A leaning solar panel on a lunar orbiter is a sandwich with a 12 mm honeycomb core. This part is one face, and the same part must serve inside and outside, on left and right panels. Eight are needed a year.

Datum: one forward corner, x along the forward edge, y aft, in mm.

- Neighbouring panels meet it along both sides. The forward edge is 590 long, and both sides shift 176 toward +x over the panel's 947 depth.
- Eighty cells, 54 × 111, lie in eight rows of ten at a pitch of 55 × 112.
- Four M4 screws at x = 452 and 528, y = 330 and 386 hold the panel to a pad 100 wide.
- A cable bush of 8 passes at (180, 438).
- The finished panel weighs about 3 kg and sees 3 g square to its face.

The sides must follow the leaning corners, so the outline is a parallelogram and not a rectangle. A rectangle would overlap one neighbour and leave a wedge open at the other. Because the sheet is flat and plain, turning it over gives the opposite hand, and one cutting file serves all four places.

I use 0.5 mm aluminium 6061-T6. The worst bending is beside the pad, where 62% of the panel hangs aft: 1.9 kg at 3 g is 56 N, on a 0.29 m arm 16 N m. Spread over the pad's 100 mm, the skins see 16,000/(100 × 0.5 × 12.5) = 26 MPa, about a tenth of yield.

The laser cuts four 4.5 mm screw holes and the 8 mm cable hole with the outline. No other openings interrupt the cells' bed.

The part in FreeCAD (millimetres):

```python
"""Slant skin."""

import math
import FreeCAD as App
import Part
from FreeCAD import Vector

CLEAR = {2.5: 2.9, 3: 3.4, 4: 4.5, 5: 5.5, 6: 6.6, 8: 9}
DECK_T = 25
SKIRT_APOTHEM, SKIRT_TOP, SKIRT_DEPTH, SKIRT_LEAN = 712, 295, 930, 15
SKIRT_HALF = SKIRT_APOTHEM * math.tan(math.pi / 8)
SKIRT_EDGE = Vector(0, -SKIRT_DEPTH * math.tan(math.radians(SKIRT_LEAN)), -SKIRT_DEPTH)
FACET_SKIN = 0.5
PAD_DROP = 32
PAD_SCREWS = (38, 28)
FACET_LEADS = {"End": (200, 430), "Slant": (180, 438), "Middle": (230, 445)}  # under the cells
CABLE_BORE_R = 4
UP = Vector(0, 0, 1)
FLIP = App.Rotation(Vector(1, 0, 0), 180)


def polar(radius, angle):
    return radius * math.cos(math.radians(angle)), radius * math.sin(math.radians(angle))


def corners_of(x, y):
    return [(x, y), (-x, y), (-x, -y), (x, -y)]


def frame(origin, z_dir, x_dir):
    return App.Placement(origin, App.Rotation(x_dir, z_dir.cross(x_dir), z_dir, "ZXY"))


def facet_plane(kind, side=1):
    """A facet's inner face: x along its forward edge, y aft. z points outward on the +X side and inward on the other."""
    rim = [(SKIRT_APOTHEM, 0), (SKIRT_APOTHEM, -SKIRT_HALF), (SKIRT_HALF, -SKIRT_APOTHEM), (-SKIRT_HALF, -SKIRT_APOTHEM)]
    a, b = (Vector(side * x, y, SKIRT_TOP) for x, y in rim[["End", "Slant", "Middle"].index(kind):][:2])
    x_dir = (b - a).normalize()
    return frame(a, x_dir.cross(SKIRT_EDGE).normalize(), x_dir)


CLEAT_SPOTS = {"End": ((645, -175), 0), "Slant": (polar(668, -62), -45), "Middle": ((-70, -668), -90)}  # place under the deck, azimuth


def cleat_frame(kind, side=1):
    """x toward its facet, z aft."""
    (x, y), azimuth = CLEAT_SPOTS[kind]
    turn = App.Rotation(UP, azimuth if side > 0 else 180 - azimuth)
    return App.Placement(Vector(side * x, y, -DECK_T), turn * FLIP)


def pad_seat(kind):
    """In its cleat's frame, on the facet's inner face: z inward."""
    facet, at = facet_plane(kind), cleat_frame(kind)
    normal = facet.Rotation.multVec(UP)
    out, aft = (normal.dot(at.Rotation.multVec(way)) for way in (Vector(1, 0, 0), UP))
    reach = (facet.Base - at.multVec(Vector(0, 0, PAD_DROP))).dot(normal) / out
    return frame(Vector(reach, 0, PAD_DROP), Vector(-out, 0, -aft), Vector(0, 1, 0))


def facet_inserts(kind):
    pad = facet_plane(kind).inverse() * cleat_frame(kind) * pad_seat(kind)
    spots = [pad.multVec(Vector(x, y, 0)) for x, y in corners_of(*PAD_SCREWS)]
    return [(spot.x, spot.y) for spot in spots]


def facet_outline(kind):
    turn = facet_plane(kind).Rotation
    slant = SKIRT_EDGE.dot(turn.multVec(Vector(1, 0, 0)))
    depth = SKIRT_EDGE.dot(turn.multVec(Vector(0, 1, 0)))
    width = 2 * SKIRT_HALF
    if kind == "End":  # stepped round the outrigger
        return [(0, 0), (SKIRT_HALF, 0), (SKIRT_HALF + slant, depth), (280, depth), (280, 860), (240, 815), (205, 700), (105, 700), (80, 415), (15, 195)]
    if kind == "Middle":  # open behind the fourth thruster pod
        return [(0, 0), (width, 0), (width, depth), (width - 120, depth), (width - 120, 480), (120, 480), (120, depth), (0, depth)]
    return [(0, 0), (width, 0), (width + slant, depth), (slant, depth)]


kind = "Slant"
thickness = FACET_SKIN
insert_hole = CLEAR[4]

points = [Vector(x, y, 0) for x, y in facet_outline(kind)]
layer = Part.Face(Part.makePolygon(points + points[:1])).extrude(Vector(0, 0, thickness))

holes = [(FACET_LEADS[kind], CABLE_BORE_R)]
holes += [(spot, insert_hole / 2) for spot in facet_inserts(kind)]
layer = layer.cut([Part.makeCylinder(r, thickness + 2, Vector(x, y, -1)) for (x, y), r in holes])

result = layer
Part.show(result)
```
